Liquid butane rises through a wick, and its flow is set by squeezing a foam disc. I need the part that takes the fuel from one to the other and does the squeezing. Datum: the top of a brass column, 6 mm across, which turns 60° either way, is free to slide lengthwise, and must turn this part with it.

The column's top has a socket, 3.1 mm across and 4.8 mm deep; the wick's flange, 0.8 mm thick, lies in its bottom. Round the part is a fixed plastic bore of 6.5 mm, to be sealed with a 5 × 1 O-ring so that no fuel passes the wick. Above is the fixed brass valve seat: an M4.5 × 0.5 thread from z 4.6 to 9.5, then a 4 mm pocket with its roof at z 10.8. The foam, 1 mm thick, lies against the roof and must be pressed to 0.6 mm at the middle setting. Fuel must reach its rim, not its centre. 200,000 a year.

Turning has to become a very small, repeatable squeeze. The seat's 0.5 mm thread does that: 60° either way moves the part 0.08 mm, so the foam goes from 0.68 to 0.52 mm.

It is turned from free-cutting brass, like the seat around it, so both grow alike. A spigot 4 mm long, 0.02 mm over the socket, presses into the column and stops above the wick's flange. Two 6.4 mm lands hold the O-ring in a groove 5 mm across; in the 6.5 mm bore it is squeezed by 25%. After a relief come 3.9 mm of thread and an anvil, 3.4 mm across, whose flat end stands 0.6 mm below the pocket's roof.

A 1.5 mm bore carries the fuel up but stops 0.7 mm short of the end. The fuel leaves by a 0.8 mm cross hole in the anvil's side and climbs round it to the foam's rim.

The part in FreeCAD (millimetres):

```python
"""Wick holder; z = 0 is the spigot's lower end, 4 mm below the column's top."""

import FreeCAD as App
import Part
from FreeCAD import Vector

GRIP = 0.02
EDGE = 0.15  # chamfer at the ends of turned pieces
GRIP_D = 30
WELL_D = 6.5
HOLDER = dict(spigot=(3.1 + GRIP, 4), land=(WELL_D - 0.1, 0.8), groove=(5, 1.3), lip=(WELL_D - 0.1, 0.8), relief=(3.7, 1.3), thread=(4.5, 3.9),
              lead=(4.5, 0.3, 3.9), anvil=(3.4, 1.8))
HOLDER_BORE, HOLDER_PORT = (1.5, 13.5), (0.8, 12.9)


def trace(steps):
    """The (radius, height) corners of a row of steps."""
    points, z = [], 0
    for d, length, *upper in steps.values():
        top_d = upper[0] if upper else d
        points += [p for p in ((d / 2, z), (top_d / 2, z + length)) if p not in points]
        z += length
    return points


outline = trace(HOLDER)
bore_d, bore_depth = HOLDER_BORE
port_d, port_z = HOLDER_PORT

bottom_r = outline[0][0]
top_r, top_z = outline[-1]
profile = [
    (0, 0),
    (bottom_r - EDGE, 0),
    (bottom_r, EDGE),
    *outline[1:-1],
    (top_r, top_z - EDGE),
    (top_r - EDGE, top_z),
    (0, top_z),
    (0, 0),
]
wire = Part.makePolygon([Vector(r, 0, z) for r, z in profile])
holder = Part.Face(wire).revolve(Vector(0, 0, 0), Vector(0, 0, 1), 360)

bore = Part.makeCylinder(bore_d / 2, bore_depth)
port = Part.makeCylinder(port_d / 2, GRIP_D, Vector(0, -GRIP_D / 2, port_z), Vector(0, 1, 0))

result = holder.cut(bore).cut(port)
Part.show(result)
```
